A flight controller must be shielded from the shake of rotors that turn at 85 to 120 Hz. It weighs 38 g, is 54 mm square, and has M3 threads in its base on a 45 mm square about its centre. Four hollow silicone balls, each with a stiffness of 0.5 N/mm, stand on the deck below at (±20, ±35) from the same centre; their 6 mm necks snap through whatever carries the controller, and end in 8 mm heads. The carrier joins the two inside a dry housing, and ten are needed a year.

Four balls give 2 N/mm. With controller, carrier and screws at 54 g, the whole floats at √(2,000/0.054)/2π = 31 Hz. At 85 Hz only about 15% of the shake then gets through.

The carrier has to be stiff, so that the balls do the moving. Aluminium sheet of 1.52 mm does that at about 14 g, and the laser cuts it in one pass.

Its middle is the controller's own 54 mm square. Four ears, 14 mm wide, run out to the balls and make it 84 mm long. The ears are needed because the balls' heads come up through the carrier: at 35 mm from the centre they clear the controller's edge by 4 mm. Each ear is rounded about its 6 mm hole and leaves 4 mm of metal around it. Four 3.4 mm holes take the controller's screws from below.

The model, in CadQuery:

```python
"""Controller plate."""

import cadquery as cq

CLEAR_M3 = 3.4
THIN = 1.52
DAMPER_NECK = 6
DAMPER_PITCH = (40, 70)
CARRIER_EAR = 14
PILOT = 54
PILOT_HOLES = 45

ears = (
    cq.Workplane("XY")
    .rarray(DAMPER_PITCH[0], 1, 2, 1)
    .slot2D(DAMPER_PITCH[1] + CARRIER_EAR, CARRIER_EAR, 90)
    .extrude(THIN)
)

plate = (
    cq.Workplane("XY")
    .rect(PILOT, PILOT)
    .extrude(THIN)
    .union(ears)
    .faces(">Z")
    .workplane(origin=(0, 0, 0))
    .rarray(*DAMPER_PITCH, 2, 2)
    .hole(DAMPER_NECK)
    .faces(">Z")
    .workplane(origin=(0, 0, 0))
    .rarray(PILOT_HOLES, PILOT_HOLES, 2, 2)
    .hole(CLEAR_M3)
)

result = plate
```
